A hand crank turns a hardened sleeve with a 14.94 mm journal, and the sleeve carries a die that forms rivet heads. This part is the sleeve's bearing on the frame.

Its axis lies 15 mm above a flat plate, 29 mm wide, to which it is fixed for good. Measured along the axis from the crank end, up to 33 mm is free. At the far end a needle thrust bearing with 28 mm washers presses on it with 2 kN. The die's tip stands 25 mm beyond that end and should wander less than 0.1 mm from play in this bearing. The crank takes 50 N at a 97 mm throw, by hand, in a dusty workshop with an oil can. Another bearing in line with this one holds the opposing die. Make 3,000 a year.

Wander at the die's tip sets the length. With a 15 mm bore there is 0.06 mm of play. Over 31 mm of length, the tip 25 mm beyond can move 0.03 + 0.06 x 25 / 31 = 0.08 mm, inside the 0.1 mm allowed.

The outside is 30 mm, so the boss rests on the plate with its axis at 15 mm. Its edges have 1 mm radii, which leave a flat end face 28 mm across, just the size of the thrust washer.

It has to be welded on, so it is turned from S235 bar. Speeds are those of a hand, so the hardened sleeve runs directly in the steel with oil. A 3.5 mm hole at mid-length on top, with an 8.5 mm countersink to catch the drop, feeds it. The bore is finished after welding, in one holding with the opposite bearing, because separate set-ups would add their errors.

The model, in CadQuery:

```python
"""Crank boss. Z runs along the bore from the crank end; -Y is up, away from the plate."""

import cadquery as cq

EDGE = 1
BOSS_D = 30
OIL_D = 3.5
OIL_SINK = 8.5
CRANK_BOSS_L = 31
JOURNAL_BORE = 15

boss = (
    cq.Workplane("XY")
    .circle(BOSS_D / 2)
    .extrude(CRANK_BOSS_L)
    .edges("%CIRCLE")
    .fillet(EDGE)
    .faces(">Z")
    .workplane()
    .hole(JOURNAL_BORE)
)

result = boss.copyWorkplane(
    cq.Workplane("XZ", origin=(0, -BOSS_D / 2, CRANK_BOSS_L / 2))
).cskHole(OIL_D, OIL_SINK, 90, depth=BOSS_D / 2)
```
